- Seals a spare cable opening in a robot's elbow casing, under a flat cover plate.
- Datum: the opening's centre, in the casing's outer face.
- Opening: 44 × 12 mm, corners of 4 mm.
- Rebate round it: 58 × 26 mm, corners of 11 mm, 2 mm deep.
- Cover: 84 × 32 mm steel plate, 3 mm thick. Two M4 screws at ±34 mm draw it down until it seats on the casing.
- Dust, scale and splashed liquid outside; cables inside. No pressure difference.
- The opening must stay clear for later use.
- Quantity: 2,000 a year.

Only two small screws hold the plate, and the seal must not keep it off the metal. That calls for a soft material: closed-cell foam, which soaks up no liquid.

A 3 mm sheet in the 2 mm rebate is squeezed by a third once the plate seats. The rebate's depth sets the squeeze, so over-tightening can't crush the foam further.

The outline is 57 × 25 mm, which leaves 0.5 mm all round, so the ring drops in without buckling. The hole matches the opening at 44 × 12 mm. The band between them is 6.5 mm wide, enough to handle and place by hand. The shape is flat with rounded corners, so a steel-rule die cuts it from sheet in one stroke.

CAD program (FreeCAD, mm):

```python
"""Blanking gasket."""

import FreeCAD as App
import Part
from FreeCAD import Vector

GASKET_THICK, GASKET_ROOM = 3, 2  # closed-cell foam in a rebate: the cover seats on metal, and squeezes it by a third
BLANK_WINDOW = (44, 12, 4, 7)  # width, height, corner, rim: an opening, and the width of the rebate round it


def pad(width, height, radius, depth, z):
    """A centred block from z upwards, with its upright edges rounded."""
    block = Part.makeBox(width, height, depth, Vector(-width / 2, -height / 2, z))
    upright = [e for e in block.Edges if e.BoundBox.ZLength > depth / 2]
    return block.makeFillet(radius, upright)


width, height, corner, rim = BLANK_WINDOW
rim -= 0.5

gasket = pad(width + 2 * rim, height + 2 * rim, corner + rim, GASKET_THICK, -GASKET_ROOM)
opening = pad(width, height, corner, GASKET_THICK, -GASKET_ROOM)

result = gasket.cut(opening)
Part.show(result)
```
